An overload in any pole of a three-pole breaker must turn its trip bar, by way of a blade that bends as a copper heater beside it warms to about 110 °C at rated current. With heights from the panel, the heater's upright face is 11 mm wide and flat from 9.5 to 40.5 mm, with a 3 mm rivet through it at 14.5 mm; an M2 calibration screw at 58.5 mm pushes the bar 12.5 mm above its axis, and needs up to an estimated 2.4 mm of travel against 90 N mm. A magnet's legs stand 14 mm apart round the blade from 28 to 40 mm, the cover's ceiling is at 63 mm, and production takes 300,000 blades a year.

What counts here is travel at the screw, so the blade is held only at its foot and is free to bend above it. From rivet to screw it is 44 mm long, and an estimated 2.8 mm of movement covers the 2.4 needed; this is to be tested.

It is blanked from bimetal strip, 1.2 mm thick. A width of 13 leaves 0.5 on each side between the magnet's legs. The foot starts at 10.5, above the heater's bend, so the blade lies flat on the copper and takes up its heat.

The trip bar pushes back with 90 / 12.5 = 7.2 N. At the rivet hole this gives 7.2 x 44 / 2.4 mm³ = about 130 MPa. The bending moment falls towards the screw, so above the magnet the blade tapers to 9 wide.

The strip alone would give the M2 thread three turns. A collar drawn 0.8 out of it makes five, so the calibration screw has a firmer hold.

The model, in build123d:

```python
"""Bimetal."""

from build123d import *

HEATER_TOP = 46
BIMETAL_W, BIMETAL_T, HEATER_RIVET_Z, ADJUSTER_Z = 13, 1.2, 14.5, 58.5
ADJUSTER_D = 2
COLLAR_H = 0.8
BIMETAL_FOOT = 10.5
CUT = Mode.SUBTRACT

with BuildPart() as bimetal:
    with BuildSketch(Plane.XZ) as blade:
        x, waist, top = BIMETAL_W / 2, HEATER_TOP - 6, ADJUSTER_Z + 4.1
        Polygon((-x, BIMETAL_FOOT), (x, BIMETAL_FOOT), (x, waist), (4.5, top), (-4.5, top), (-x, waist), align=None)
        fillet(blade.vertices(), 1.5)
        with Locations((0, HEATER_RIVET_Z)):
            Circle(1.55, mode=CUT)
    extrude(amount=-BIMETAL_T)
    with BuildSketch(Plane.XZ):  # a drawn collar for the calibration screw
        with Locations((0, ADJUSTER_Z)):
            Circle((ADJUSTER_D + BIMETAL_T) / 2)
    extrude(amount=-BIMETAL_T - COLLAR_H)
    with Locations(Plane.XZ), Locations((0, ADJUSTER_Z)):
        Hole(ADJUSTER_D / 2)  # M2

result = bimetal.part
```
